Sprues don't always sit in the middle of the mould. This bar hangs under a sprue picker's wrist and lets the setter shift the gripper sideways.

- Datum: the wrist clamp's flat underside and its middle. Two M4 screws come down through it, 24 mm to each side, and reach 5 mm below it.
- The gripper's holder is a vertical plate. Its face lies 10 mm in front of the line through those screws. Its two M4 screws point to the rear, 10 mm below the underside, at 9 mm to one side of the middle and 17 mm to the other; they reach 5.2 mm past the face.
- The gripper must shift by at least 20 mm to either side and clamp anywhere between.
- Free height below the clamp: 26 mm.
- Load: 130 N down through the gripper's middle, 6 mm behind the line through the clamp's screws, when the arm stops.
- One per machine, 400 a year.

Clamping anywhere between two ends calls for slots, not rows of holes. Slotted aluminium profile is sold by the length, so I saw the bar from 20 × 20 mm stock with a 6 mm slot in each side. The top slot takes the wrist clamp and the front slot the gripper's holder, both with sliding M4 nuts. The square section puts the front face 10 mm from the clamp's screws and the slot 10 mm down, as both neighbours ask, and leaves 6 mm of the free height.

Length follows from the shift. The outer holder screw sits 17 mm from the middle, and its nut reaches 5 mm further. At 96 mm the bar leaves 48 − 22 = 26 mm on that side and 34 mm on the other.

The slot's lips are 1.8 mm thick, so the 5 mm screws reach 5 − 1.8 = 3.2 mm past them. The nuts' necks stand 1.2 mm up between the lips and make that 4.4 mm of thread. The clamp's two screws don't share the load evenly. It hangs 6 mm behind them, and the bar heels where the rounding of its front edge begins, 9 mm before them, so together they pull 130 × (9 + 6) / 9 = 217 N. With the gripper shifted 34 mm, beyond the screw at 24 mm, one may take all of it. Half of that on each lip, 1.35 mm from its root and over the nut's 10 mm, gives 108 × 1.35 / (10 × 1.8² / 6) = 27 MPa. The aluminium yields at about 170 MPa, so that is enough.

The part in build123d (millimetres):

```python
"""Tool bar, drawn about its own centre with its length along Z.

In place Z lies sideways, +Y is up and -X is the front; the clamp's underside is at Y = 10.
"""

from build123d import *

X, Y, Z = Vector(1, 0, 0), Vector(0, 1, 0), Vector(0, 0, 1)
ADD = Mode.ADD
CUT = Mode.SUBTRACT
BAR = 20
BAR_L = 96
BAR_SLOT = 6.2
BAR_LIP = 1.8
PLANES = {"x": lambda at: Plane.YZ.offset(at), "y": lambda at: Plane.XZ.offset(-at), "z": lambda at: Plane.XY.offset(at)}
WAYS = {"x": X, "y": Y, "z": Z}


def outline(corners, plane=Plane.XY):
    """A sketch through corners (u, v), or (u, v, radius) where they are rounded."""
    clockwise = sum(a[0] * b[1] - a[1] * b[0] for a, b in zip(corners, [*corners[1:], corners[0]])) < 0
    with BuildSketch(plane) as sketch:
        Polygon(*[c[:2] for c in corners[::-1 if clockwise else 1]], align=None)
        for u, v, *radius in corners:
            if any(radius):
                fillet(sketch.vertices().sort_by_distance((u, v, 0))[0], radius[0])
    return sketch.sketch


def about(half, middle=0):
    return middle - half, middle + half


def mirrored(half):
    """Corners on one side of u = 0, completed by their mirror image."""
    return [*half, *((-u, *rest) for u, *rest in reversed(half) if u)]


def slab(corners, axis, span, mode=ADD):
    """An outline, drawn on the other two axes, extruded over a span of this one."""
    extrude(outline(corners, PLANES[axis](span[0])), span[1] - span[0], dir=WAYS[axis], mode=mode)


def peg(places, d, span, mode=ADD):
    """A cylinder on each place, over a span of its Z."""
    with Locations(*[at * Pos(0, 0, sum(span) / 2) for at in places]):
        Cylinder(d / 2, abs(span[1] - span[0]), mode=mode)


HERE = [Location()]


def bar_section():
    half, mouth = BAR / 2, BAR_SLOT / 2
    slot = [(mouth, half), (mouth, half - BAR_LIP), (5.5, half - BAR_LIP), (5.5, 6.7), (2.8, 4)]
    side = [(half, half, 1), *((u, v, 0.4) for u, v in mirrored(slot))]
    return [((p := Vector(u, v).rotate(Axis.Z, 90 * k)).X, p.Y, r) for k in range(4) for u, v, r in side]


with BuildPart() as bar:
    slab(bar_section(), "z", about(BAR_L / 2))
    peg(HERE, 4.2, about(BAR_L / 2), CUT)

result = bar.part
```
